A robot's shoulder is relieved by a pulling oil cylinder. This part houses the cylinder and hangs it on its pivot. 1,500 a year, outdoors.

Datum: where the pivot axis crosses the cylinder axis; forward is towards the rod. Angles count round the cylinder axis from the top, anticlockwise as seen from the front, so the pivots lie at 90 and 270 degrees.
- Pivots: a 30 mm pin from each side, in bushes 36 mm across and 20 long. The supports' faces are 282 mm apart.
- The cartridge enters from the rear. Its 200 mm head bears 332 mm forward and pushes forward with up to 73 kN.
- Four 70 mm accumulators lie on a 150 mm circle and end 171 mm behind the datum.
- The 38 mm rod leaves through a bush (45 mm across, 327 to 372 mm forward) and a 48 × 7 mm wiper.
- Three service ports, on a 150 mm circle at 0, 90 and 180 degrees, must be reached from the front.
- Two M8 threads in the head, on a 130 mm circle at 45 and 225 degrees.
- A rear plate closes it 175 mm behind the datum, with four M10 screws on a 284 mm circle, at 45 degrees to the pivots.

The cartridge contains the pressure, so this part only carries the pull from the head to the pivots. One cored sand casting in A356, aged to T6, joins the barrel, pivot bosses and front wall.

The chamber is 228 mm wide. The accumulators reach a radius of 110 mm, which leaves 4 mm. The 12 mm barrel wall sees 73,000/9,050 = 8 MPa. The front wall works harder: as a clamped disc about 20 mm thick it sees 3F/2πt² = 87 MPa, and more beside the holes in it.

The head bears on a 70 mm ring, faced in one set-up with the bush seat so that rod and bore line up. The pivot bosses are faced 280 mm apart, 1 mm clear of each support. Their bush seats stop 5 mm short of the chamber.

At the rear the round barrel swells to a square of about 248 mm, which puts metal round the four corner screws. Three 25 mm holes give access to the ports.

Rain gets in round the ports and through the six 8 mm tooling holes in the front wall, and runs back, since the front mostly rides higher than the rear. With no way out it would stand round the steel accumulators, which lie only 4 mm off the wall. So an 8 mm drain hole goes through the wall at 180 degrees, 165 mm behind the datum.

The part in build123d (millimetres):

```python
"""Balancer shell. The origin is the datum; Z points forward, towards the rod, and X to the top."""

import math
from dataclasses import dataclass
from functools import cache
from build123d import *

STOCK = 4  # machining stock on castings
DRAFT = 1.5
LEAD_IN = 0.5
TIGHT = 0.06
PRINT = 50  # length of core prints
PITCH = {3: 0.5, 4: 0.7, 5: 0.8, 6: 1, 8: 1.25, 10: 1.5, 12: 1.75, 16: 2, 20: 2.5, 24: 3}
CLEAR = {3: 3.4, 4: 4.5, 5: 5.5, 6: 6.6, 8: 9, 10: 11, 12: 13.5, 16: 17.5, 20: 22, 24: 25}
X, Y, Z = Vector(1, 0, 0), Vector(0, 1, 0), Vector(0, 0, 1)
FLIP = Rot(180, 0, 0)
SUB = Mode.SUBTRACT


def facing(origin, normal, across=None):
    """A place whose Z points along normal."""
    across = across or (Y if abs(Vector(normal).normalized().X) > 0.9 else X)
    normal = Vector(normal).normalized()
    return Location(Plane(origin, Vector(across) - normal * normal.dot(Vector(across)), normal))


def up(height):
    return Pos(0, 0, height)


def polar(radius, angle, about=(0, 0)):
    return about[0] + radius * math.cos(math.radians(angle)), about[1] + radius * math.sin(math.radians(angle))


def spaced(count, first=0):
    return tuple(first + 360 * k / count for k in range(count))


def bolt_circle(at, diameter, angles):
    return [at * Pos(*polar(diameter / 2, a)) for a in angles]


def outline(corners, plane=Plane.XY):
    """A face through corners (x, y) or (x, y, radius)."""
    face = Face(Wire.make_polygon([c[:2] for c in corners]))
    for corner in (c for c in corners if len(c) > 2):
        face = face.fillet_2d(corner[2], [face.vertices().sort_by_distance(corner[:2])[0]])
    return plane * (face if face.normal_at().Z > 0 else -face)


def oblong(length, width, radius, z=0):
    return outline([(u * length / 2, v * width / 2, radius) for u, v in ((-1, -1), (1, -1), (1, 1), (-1, 1))], Plane.XY.offset(z))


def pear(a, radius_a, b, radius_b, plane=Plane.XY):
    """A face round two circles."""
    way = math.degrees(math.atan2(b[1] - a[1], b[0] - a[0]))
    spread = math.degrees(math.acos((radius_a - radius_b) / math.dist(a, b)))
    first = [polar(radius_a, way + t, a) for t in (spread, 180, -spread)]
    second = [polar(radius_b, way + t, b) for t in (-spread, 0, spread)]
    return plane * Face(Wire([Edge.make_three_point_arc(*first), Edge.make_line(first[2], second[0]),
                              Edge.make_three_point_arc(*second), Edge.make_line(second[2], first[0])]))


def drum(diameter, low, high, at=Location()):
    return at * up(low) * Solid.make_cylinder(diameter / 2, high - low)


def boss(diameter, height, at):
    """A drafted round boss whose top lies at the place."""
    return at * up(-height) * Solid.make_cone(diameter / 2 + height * math.tan(math.radians(DRAFT)), diameter / 2, height)


def spun(corners, at=Location()):
    """A solid of revolution about Z through corners (radius, z) or (radius, z, fillet)."""
    return at * Solid.revolve(outline(corners, Plane.XZ), 360, Axis.Z)


def eased(rows, count):
    """Rows at even steps, on curves that pass through the given ones and never overshoot."""
    rates = [[(v - u) / (b[0] - a[0]) for u, v in zip(a, b)] for a, b in zip(rows, rows[1:])]
    inner = [[2 * p * q / (p + q) if p * q > 0 else 0 for p, q in zip(a, b)] for a, b in zip(rates, rates[1:])]
    slopes = [rates[0], *inner, rates[-1]]
    for i in range(count):
        s = rows[0][0] + (rows[-1][0] - rows[0][0]) * i / (count - 1)
        k = sum(row[0] < s for row in rows[1:-1])
        h = rows[k + 1][0] - rows[k][0]
        t = (s - rows[k][0]) / h
        yield [(1 + 2 * t) * (1 - t) ** 2 * a + t * (1 - t) ** 2 * h * p + t * t * (3 - 2 * t) * b + t * t * (t - 1) * h * q
               for a, b, p, q in zip(rows[k], rows[k + 1], slopes[k], slopes[k + 1])]


def sections(rows, along, parting=0, wall=0, count=12):
    """Loft sections along X or Z, drafted from the parting. A row: place, across from, to, y from, to, corner radii at both."""
    slope, faces = math.tan(math.radians(DRAFT)), []
    for s, a0, a1, y0, y1, r0, r1 in eased(rows, count):
        a0, a1, y0, y1, r0, r1 = a0 + wall, a1 - wall, y0 + wall, y1 - wall, max(r0 - wall, 5), max(r1 - wall, 5)
        near, far = (parting - y0) * slope, (y1 - parting) * slope
        plane = Plane(along * s, Z, -X) if along == X else Plane(along * s, X, Z)
        faces.append(outline([(a0, parting), (a0 + near, y0, r0), (a1 - near, y0, r0), (a1, parting),
                              (a1 - far, y1, r1), (a0 + far, y1, r1)], plane))
    return faces


@dataclass
class Seat:
    """A round face or bore, cut down from its place. core: the hole that is there before; island: a spigot left standing;
    bored: too deep for an end mill; ease: the length of a 30 degree lead-in for a seal."""
    name: str
    at: Location
    d: float
    depth: float = 0
    core: float = 0
    above: float = STOCK
    island: float = 0
    fit: bool = False
    bored: bool = False
    ease: float = 0

    @property
    def lead_in(self):
        """Its length, and its angle from the axis."""
        return (self.ease, 30) if self.ease else (LEAD_IN, 45)

    def solids(self):
        r, top, (length, angle) = self.d / 2, self.above + 1, self.lead_in
        wall = [(r, -length), (r + (length + 0.2) * math.tan(math.radians(angle)), 0.2), (r, 0.2)] if self.fit else []
        return [spun([(self.island / 2, -self.depth), (r, -self.depth), *wall, (r, top), (self.island / 2, top)], self.at)]


@dataclass
class Flat:
    """An oblong face or pocket with round corners."""
    name: str
    at: Location
    length: float
    width: float
    depth: float = 0
    above: float = STOCK
    radius: float = 10

    def solids(self):
        x, y, floor = self.length / 2, self.width / 2, Plane.XY.offset(-self.depth)
        face = pear((y - x, 0), y, (x - y, 0), y, floor) if self.radius >= y else oblong(self.length, self.width, self.radius, -self.depth)
        return [self.at * Solid.extrude(face, Z * (self.depth + self.above + 1))]


@dataclass
class BackFace:
    """A round face under the place, cut from above through its bore."""
    name: str
    at: Location
    d: float
    width: float

    def solids(self):
        return [drum(self.d, -self.width, 0, self.at)]


@dataclass
class Holes:
    """Drilled holes. thread: the tapped length of an M d thread; fine: its pitch, if not coarse;
    sink: diameter and height of a spot face above the place."""
    name: str
    places: list
    d: float
    depth: float
    thread: float = 0
    sink: tuple = ()
    ream: bool = False
    above: float = 0
    fine: float = 0

    @property
    def drill(self):
        return round(self.d - (self.fine or PITCH[self.d]) + 0.01, 1) if self.thread else self.d

    def solids(self):
        r, core = self.d / 2, self.drill / 2
        top = self.sink[1] + 1 if self.sink else self.above + 0.5
        mouth = [(r, 0), (self.sink[0] / 2, 0), (self.sink[0] / 2, top)] if self.sink else [(r, top)]
        tapped = [(core, -self.thread), (r, -self.thread)] if self.thread else []
        hole = spun([(0, -self.depth - 0.6 * core), (core, -self.depth), *tapped, *mouth, (0, top)])
        return [at * hole for at in self.places]


def tapped(name, places, size, length, fine=0, **more):
    return Holes(name, places, size, length + 3 * (fine or PITCH[size]), length, fine=fine, **more)


def machine(features):
    for drilled in (False, True):
        if cuts := [solid for feature in features if isinstance(feature, Holes) == drilled for solid in feature.solids()]:
            add(cuts, mode=SUB)


BALANCER_HALF = 140
SHELL_R, SHELL_BORE_R, SHELL_REAR, SHELL_FLOOR, SHELL_FRONT, SHELL_NOSE = 126, 114, -175, 335, 360, 380
ROD_D = 38
HEAD_SEAT = 332
HEAD_RING = 70
BUSH_D = 45
WIPER = (ROD_D, 48, 7)
PORT_R = 75
SERVICE_PORTS = bolt_circle(up(HEAD_SEAT), 2 * PORT_R, (0, 180, 90))  # oil coupling, rupture disc, gauge
HEAD_SCREWS = bolt_circle(up(SHELL_FRONT - 6), 130, (45, 225))
SHELL_SCREWS = bolt_circle(up(SHELL_REAR) * FLIP, 284, spaced(4, 45))
SHELL_TRUNNIONS = [facing(Y * way * BALANCER_HALF, Y * way) for way in (1, -1)]
SHELL_CUTS = [Flat("end face", up(SHELL_REAR) * FLIP, 270, 270), tapped("end plate screws", SHELL_SCREWS, 10, 20),
              Seat("nose face", up(SHELL_NOSE), 104, 0, 40), Seat("bush seat", up(SHELL_NOSE), BUSH_D - TIGHT, 52, 40, 0, fit=True),
              Seat("wiper seat", up(SHELL_NOSE), *WIPER[1:], BUSH_D - 1, 0, fit=True, ease=1),
              BackFace("head seat", up(HEAD_SEAT), HEAD_RING + 3, 2.5),
              Holes("service holes", [at * up(SHELL_FRONT - HEAD_SEAT) for at in SERVICE_PORTS], 25, 26),
              Holes("head screws", HEAD_SCREWS, CLEAR[8], 21, sink=(15, 7)),
              *(s for at in SHELL_TRUNNIONS
                for s in (Seat("trunnion face", at, 90), Seat("trunnion bush seat", at, 36 - TIGHT, 21, 0, 0, fit=True)))]
SHELL_JIG = [Holes("tooling holes", bolt_circle(up(SHELL_FRONT), 168, (30, 120, 150, 210, 300, 330)), 8, 27),
             # At the bottom of the rear, where rain collects
             Holes("drain hole", [facing((-SHELL_R, 0, SHELL_REAR + 10), -X)], 8, SHELL_R - SHELL_BORE_R + 1)]


@cache
def shell_outside():
    rear = SHELL_REAR - STOCK
    with BuildPart() as shell:
        revolve(outline([(0, rear), (SHELL_R, rear), (SHELL_R, SHELL_FRONT - 62), (SHELL_R + 4, SHELL_FRONT - 58),
                         (SHELL_R + 4, SHELL_FRONT - 6, 24), (46, SHELL_FRONT, 6),
                         (45, SHELL_NOSE + STOCK), (0, SHELL_NOSE + STOCK)], Plane.XZ), Axis.Z)
        loft(sections([(rear, -124, 124, -123, 123, 44, 44), (-135, -123, 123, -122, 122, 50, 50), (-50, -112, 112, -112, 112, 104, 104)],
                      Z, count=6))
        add([boss(72, 30, at * up(STOCK)) for at in SHELL_TRUNNIONS])
    return shell.part


@cache
def shell_rooms():
    return (spun([(0, SHELL_REAR - 2 * PRINT), (SHELL_BORE_R, SHELL_REAR - 2 * PRINT), (SHELL_BORE_R, SHELL_FLOOR, 3),
                  (HEAD_RING / 2, SHELL_FLOOR), (HEAD_RING / 2, HEAD_SEAT - 2), (20, HEAD_SEAT - 2), (20, SHELL_NOSE + PRINT),
                  (0, SHELL_NOSE + PRINT)]),)


@cache
def shell_casting():
    with BuildPart() as shell:
        add(shell_outside())
        add(shell_rooms()[0], mode=SUB)
    return shell.part


@cache
def make_balancer_shell():
    with BuildPart() as shell:
        add(shell_casting())
        machine(SHELL_CUTS + SHELL_JIG)
    return shell.part


result = make_balancer_shell()
```
